The user of a bench grinder lays the work on this part and leans on it with up to 100 N. It mounts on a sheet-steel arm beside the wheel. The arm's top edge is folded, with an outside radius of 4.5 mm, into a ledge that ends 8.5 mm outboard of the arm's back face. The wheel runs from 10.5 to 30.5 mm outboard of the same face. An M6 bolt with a 6.4 mm square neck comes through a level slot, 14 mm below the ledge, and is tightened from behind; loosened, the part slides to follow the wheel's wear. The same part should serve at the left and the right wheel. Hot grit falls on it all day. Plan on 100,000 pieces a year.

An angle does it: a table on top of the ledge and a leg behind the arm for the bolt. The load goes straight into the ledge, and the bolt only stops the angle from tipping. It is 2 mm S355 from a progressive die, tumbled and zinc plated.

The table reaches 48 mm out from the arm's back face, past the whole wheel, and is 30 mm deep. With 100 N at its very tip the lever from the ledge is 39.5 mm, and 3,950 N mm / 20 mm³ gives 198 MPa, against 355 MPa yield. The leg levers against the arm where its flat back begins, 4.5 mm below the ledge, so the bolt, 9.5 mm lower still, holds 3,950 / 9.5 = 420 N. Its hole is a 7 mm square, which fits the neck. The shape is symmetrical front to back, so turned round it fits the other wheel. Corners are rounded to 3 mm for the hands.

CAD program (CadQuery, mm):

```python
"""Tool rest."""

import cadquery as cq

ARM_TOP = -19
ARM_H = 28
ARM_SLOT_W = 7
REST_W = 50
REST_D = 30
REST_H = 28
REST_T = 2
REST_ROUND = 3
CLAMP_Z = ARM_TOP - ARM_H / 2

rest = (
    cq.Workplane("XZ")
    .moveTo(REST_T - REST_W, 0)
    .lineTo(-REST_T, 0)
    .tangentArcPoint((0, -REST_T), relative=False)
    .lineTo(0, REST_T - REST_H)
    .lineTo(REST_T, REST_T - REST_H)
    .lineTo(REST_T, -REST_T)
    .tangentArcPoint((-REST_T, REST_T), relative=False)
    .lineTo(REST_T - REST_W, REST_T)
    .close()
    .extrude(REST_D / 2, both=True)
    .edges("(|Z and <X) or (|X and <Z)")
    .fillet(REST_ROUND)
)

slot = cq.Workplane(origin=(0, 0, CLAMP_Z - ARM_TOP)).box(3 * REST_T, ARM_SLOT_W, ARM_SLOT_W)

result = rest.cut(slot)
```
